The cover of a centrifuge cup is held by a sprung wire clip, whose latch bar snaps under a catch. Design the grip by which one finger pulls the clip open, up and outward, and presses it shut. Allow 60 N.

Take the middle of the latch bar's centreline as datum. From the bar's ends two upright legs of 2.4 mm stainless 304 wire rise, 40 mm apart between centres and straight from 3.6 to 17.7 mm up. The grip joins them 15 mm up, and its plane slopes outward and down at 40°. The cover's wall is 14.7 mm inward of the legs' centres, and the catch rises 5.2 mm above the datum. To clear the rotor as the cup swings, keep within 8 mm outward of the legs' centres.

At 5,000 rpm the grip feels about 2,600 g toward the cup's base. It goes through detergent and 121 °C steam with the cup. 1,200 a year are needed.

A single piece of 2.4 mm wire spans the legs and is bowed in the middle. It is 37.6 mm long overall, the distance between the legs' inner faces, so its cut ends butt against them for resistance welding. Wire of the legs' own size and grade, 304 stainless, heats evenly with them in the weld and stands the steam.

The bow is 6 mm deep. On the 40° slope it brings the middle 6 x cos 40° = 4.6 mm outward, which leaves 14.7 + 4.6 - 1.2 = 18 mm to the cover's wall for a fingertip. Its outer face is 5.8 mm beyond the legs' centres, inside the 8 mm allowed.

The middle is bent to 12 mm radius, which keeps the finger central so that both legs are pulled alike. Bends of 6 mm radius lead into short straight ends. All bends lie in one plane, which suits a CNC wire bender and needs no special tool.

At speed its 1.5 g weighs 0.0015 x 2,600 x 9.81 = 38 N, spread along the wire, less than the 60 N allowed for the finger.

The part in CadQuery (millimetres):

```python
"""Finger loop, drawn flat with its bow toward -Y, which is outward.

The origin is midway between its ends, 15 mm above the middle of the latch bar.
In place the loop is turned 40 degrees about X, so that the bow slopes down.
"""

from math import cos, radians, sin
import cadquery as cq

WIRE = 2.4
CLIP_X = 20
LOOP_ANGLE = 48
LOOP_BEND = 6
LOOP_R = 12

LOOP_HALF = CLIP_X - WIRE / 2
LOOP_END = LOOP_HALF - (LOOP_BEND + LOOP_R) * sin(radians(LOOP_ANGLE))

# Where the end bends run into the loop
bend_x = LOOP_R * sin(radians(LOOP_ANGLE))
bend_y = -LOOP_BEND * (1 - cos(radians(LOOP_ANGLE)))

path = (
    cq.Workplane("XY")
    .moveTo(-LOOP_HALF, 0)
    .lineTo(LOOP_END - LOOP_HALF, 0)
    .tangentArcPoint((-bend_x, bend_y), relative=False)
    .tangentArcPoint((bend_x, bend_y), relative=False)
    .tangentArcPoint((LOOP_HALF - LOOP_END, 0), relative=False)
    .lineTo(LOOP_HALF, 0)
    .wire()
)

result = cq.Workplane("YZ", origin=(-LOOP_HALF, 0, 0)).circle(WIRE / 2).sweep(path)
```
